- 200 a year, for a prosthetic foot that has to flex at the toe.
- Job: carries the toe's load up to a clamp at the ankle, together with a second leaf above it.
- Datum: the upper clamp bolt's centre on this leaf's upper face.
- Clamp: slopes down and forward at 45 degrees. It has two M8 bolts 25 mm apart down the slope, and grips as far as 40 mm below the upper one.
- Toe: a level rubber pad under the tip, its top 86.3 mm below the datum, and another pad on the tip. Both are glued to the leaf and 46 mm wide, and the upper one is 30 mm long. Their ends lie 170.6 mm ahead of the datum.
- Load on this leaf, its share by stiffness: about 750 N at the toe at every step, and 2600 N once without breaking.
- Shoe width: 60 mm. It gets wet. The shop can't lay up carbon fibre.

The leaf must bend far without yielding, millions of times. Carbon-epoxy would be lighter but can't be laid up here, so I take spring steel, hardened to a yield of about 1650 MPa.

It is 46 mm wide, like the pads. At the clamp 4 mm of thickness gives 750 N x 127 mm / 123 mm³ = about 770 MPa. At 2600 N the thin tip must lie down and shorten the lever, which needs a test. The moment falls toward the toe, so the leaf thins through its bend to 1.4 mm at the tip, which adds travel. It must not thin too soon: at 1.8 mm three quarters of the way round the bend, 750 N x 45 mm / 24.8 mm³ = about 1360 MPa, too much for millions of steps. So it is 3.0 mm thick halfway round, 2.4 mm at three quarters, 1.6 mm at the bend's end and 1.4 mm from the pads' edge to the tip, which keeps the stress to about 770 MPa. One bend of 136 mm radius turns it from the 45 degree slope to level.

Inside the clamp it hardly bends. Two windows beside a 15 mm spine save weight there, and end 22 mm below the upper bolt, so the section at the clamp's edge stays whole. The leaf is laser-cut, rolled, tapered, hardened and painted, except under the pads, which are glued to bare, blasted and primed steel.

The model, in build123d:

```python
"""Lower forefoot leaf. The origin is on the floor, 20.6 mm ahead of the brief's datum and 89.9 mm below it; the toe points to +y."""

import itertools
import math
from build123d import *

LEAF_W, SPACER_T, MIDDLE_T = 46, 1.5, 3
TAPERS = {"upper forefoot": ((3.6, 3.5, 3.3, 3, 2.4, 1.6, 1.3), 130), "lower forefoot": ((4, 3.8, 3.5, 3, 2.4, 1.6, 1.4), 136),
          "outer heel": ((3, 3, 3.5, 3.7, 3.2, 2.4, 1.5), 30), "inner heel": ((1.2,) * 7, 26)}
CLAMP_SLOPE = 45
CLAMP_TOP = (-17, 93.5)  # y, z of the upper bolt on the adapter's face
BOLT_PITCH = 25
BOLT_HOLE = 8.2
LEAF_HEAD, LEAF_NOSE = 15.5, 34  # a leaf's top beyond the upper bolt; length of its rounding
WINDOW_RIM, WINDOW_SPINE, WINDOW_END, WINDOW_R = 3, 15, 22, 2  # lightening windows inside the stack, where it hardly bends
SPACER_END = 40  # below the upper bolt
TOE_Y, TOE_NOSE, HEEL_Y, HEEL_NOSE = 150, 28, -60, 22
SOLE_T = 0.6
RUBBER_T, TOE_PAD_L, HEEL_PAD_L = 3, 30, 25  # under 1280 N on the whole foot, no pad's bond carries more than 0.7 MPa of shear
HOLLOW_L = 26
HOLLOW_W = 11
ROOT_T, TIP_T = ({name: taper[end] for name, (taper, _) in TAPERS.items()} for end in (0, -1))
LAYERS = [ROOT_T["upper forefoot"], SPACER_T, ROOT_T["lower forefoot"], MIDDLE_T, ROOT_T["outer heel"], SPACER_T, ROOT_T["inner heel"]]
*DEPTHS, STACK = itertools.accumulate(LAYERS, initial=0)


def sin(degrees):
    return math.sin(math.radians(degrees))


def cos(degrees):
    return math.cos(math.radians(degrees))


def polar(radius, degrees):
    return radius * cos(degrees), radius * sin(degrees)


DOWN_SLOPE = Vector(0, sin(CLAMP_SLOPE), -cos(CLAMP_SLOPE))
CLAMP = Plane(origin=(0, *CLAMP_TOP), x_dir=(1, 0, 0), z_dir=(0, -cos(CLAMP_SLOPE), -sin(CLAMP_SLOPE)))
BOLTS = [(0, 0), (0, -BOLT_PITCH)]
LOW_TIP = SOLE_T + RUBBER_T
TOE_PAD_Z, HEEL_PAD_Z = LOW_TIP + TIP_T["lower forefoot"], LOW_TIP + TIP_T["outer heel"]
LEAVES = {"upper forefoot": (DEPTHS[0], 1, TOE_PAD_Z + RUBBER_T), "lower forefoot": (DEPTHS[2], 1, LOW_TIP),
          "outer heel": (DEPTHS[4], -1, LOW_TIP), "inner heel": (DEPTHS[6], -1, HEEL_PAD_Z + RUBBER_T)}
TIPS = {1: (TOE_Y, TOE_NOSE, TOE_PAD_L), -1: (HEEL_Y, HEEL_NOSE, HEEL_PAD_L)}


def side_view(point):
    return Vector(point.Y, point.Z)


def leaf_bend(name):
    """Length from the upper bolt to the bend, the bend's centre (y, z) and its degrees, of a leaf that ends level."""
    depth, heading, underside = LEAVES[name]
    radius = TAPERS[name][1]
    centre = CLAMP.from_local_coords((0, 0, depth + ROOT_T[name] * (heading > 0) - heading * radius))
    straight = (centre.Z - underside - radius) / cos(CLAMP_SLOPE)
    return straight, side_view(centre + DOWN_SLOPE * straight), 90 * heading - CLAMP_SLOPE


def leaf_faces(name):
    """The convex and the concave face in (y, z): the clamp's end, five points of the bend, and the pad's edge."""
    _, heading, underside = LEAVES[name]
    thickness, radius = TAPERS[name]
    straight, centre, turn = leaf_bend(name)
    tip_y, _, pad = TIPS[heading]
    normals = [Vector(polar(1, 270 - turn * k / 4)) for k in range(4, -1, -1)]
    convex = [centre + normal * radius for normal in normals]
    convex = [convex[0] - side_view(DOWN_SLOPE) * (straight - SPACER_END), *convex, Vector(tip_y - heading * pad, underside)]
    return convex, [point - normal * t for point, normal, t in zip(convex, [normals[0], *normals, normals[-1]], thickness)]


def nose_arcs(width, length):
    """A round end as three arcs: the radii of flank and tip, and the tip's half angle."""
    half = width / 2
    if length <= half:
        return half, half, 45
    tip = 0.72 * half
    flank = ((length - tip) ** 2 + half ** 2 - tip ** 2) / (2 * (half - tip))
    return flank, tip, math.degrees(math.atan2(flank - half, length - tip))


def tongue(width, tip_y, nose, back_y, holes=(), corner=0):
    """A strip from back_y to a round end at tip_y."""
    flank, tip, angle = nose_arcs(width, nose)
    half, shoulder = width / 2, tip_y - max(nose, width / 2)
    x, y = tip * sin(angle), tip_y - tip + tip * cos(angle)
    with BuildSketch() as outline:
        with BuildLine():
            Polyline((-half, shoulder), (-half, back_y), (half, back_y), (half, shoulder))
            RadiusArc((half, shoulder), (x, y), -flank)
            RadiusArc((x, y), (-x, y), -tip)
            RadiusArc((-x, y), (-half, shoulder), -flank)
        make_face()
        if corner:
            fillet(outline.vertices().group_by(Axis.Y)[0], corner)
        if holes:
            with Locations(*holes):
                Circle(BOLT_HOLE / 2, mode=Mode.SUBTRACT)
    return outline.sketch


def stack_outline(windows, end=SPACER_END):
    """A leaf's or a spacer's share of the stack."""
    with BuildSketch() as cutout:
        add(tongue(LEAF_W - 2 * WINDOW_RIM, LEAF_HEAD - WINDOW_RIM, LEAF_NOSE - WINDOW_RIM, -SPACER_END))
        Rectangle(LEAF_W, 2 * WINDOW_END, mode=Mode.INTERSECT)
        Rectangle(WINDOW_SPINE, 2 * WINDOW_END, mode=Mode.SUBTRACT)
        fillet(cutout.vertices().filter_by(lambda v: abs(v.X) < WINDOW_SPINE / 2 + 0.01 or v.Y < 0.01 - WINDOW_END), WINDOW_R)
    with BuildSketch() as outline:
        add(tongue(LEAF_W, LEAF_HEAD, LEAF_NOSE, -end, BOLTS))
        if windows:
            add(cutout.sketch, mode=Mode.SUBTRACT)
    return outline.sketch


def leaf_outline(name, end=SPACER_END):
    with BuildSketch() as outline:
        add(stack_outline(LEAVES[name][2] == LOW_TIP, end))  # the two leaves in the middle have the windows
        if name == "upper forefoot":
            with Locations((0, -BOLT_PITCH / 2)):
                SlotOverall(HOLLOW_L, HOLLOW_W, mode=Mode.SUBTRACT)
    return outline.sketch


name = "lower forefoot"

depth, heading, underside = LEAVES[name]
tip_y, nose, pad = TIPS[heading]
convex, concave = leaf_faces(name)
tip = Plane((0, tip_y, underside), x_dir=(heading, 0, 0), z_dir=(0, 0, 1))
with BuildPart() as leaf:
    extrude(CLAMP.offset(depth) * leaf_outline(name), ROOT_T[name], dir=CLAMP.z_dir)
    with BuildSketch(Plane.YZ):
        with BuildLine():
            for face in (convex, concave):
                Line(*face[:2])
                ThreePointArc(*face[1:4])
                ThreePointArc(*face[3:6])
                Line(*face[5:])
            for k in (0, -1):
                Line(convex[k], concave[k])
        make_face()
    extrude(amount=LEAF_W / 2, both=True)
    extrude(tip * tongue(LEAF_W, 0, nose, -pad), TIP_T[name], dir=(0, 0, 1))

result = leaf.part
```
